- A drone lands on two level carbon tubes. This part goes over each tube end, softens the landing and carries the standing drone.
- Tube: 16 mm outside. Datum: its end.
- Leg joint: starts 171 mm in from the end, and its lowest point is 11.6 mm below the tube's axis. It must not touch hard ground, even in a heavy landing.
- End plug: has a flange 24 mm across, fitted after this part.
- Load: 67 N standing with a full tank, 135 N in a heavy landing, on each of the four.
- Stones, stubble, mud, spray liquid. It will wear and should be cheap to replace.
- 800 a year.

Foam does the cushioning, and a plain tube of it is the cheapest shape to replace. I buy it as round foam tube and saw it to length; it is slid on and glued.

The length is 140 mm, which leaves 31 mm free before the leg joint. Under the tube the foam works over 16 x 140 mm, so a heavy landing presses it with 135 / 2,240 = 0.06 MPa.

The outside diameter is 36 mm, a wall of 10 mm. It lifts the tube's axis 18 mm off the ground and the leg joint 6.4 mm. The grade must therefore give less than a third of its thickness at 0.06 MPa, which leaves about 3 mm under the joint for the tube's own bending. A wall of 6 mm would put the joint only 2.4 mm up, and a small stone would reach it.

The bore is 16 mm, the same as the tube. The plug's 24 mm flange overlaps the foam and keeps it from creeping off the end.

The model, in CadQuery:

```python
"""Skid sleeve."""

import cadquery as cq

SKID_D = 16
SLEEVE_D, SLEEVE_L = 36, 140

sleeve = (
    cq.Workplane("XY")
    .circle(SLEEVE_D / 2)
    .circle(SKID_D / 2)
    .extrude(SLEEVE_L)
)

result = sleeve
```
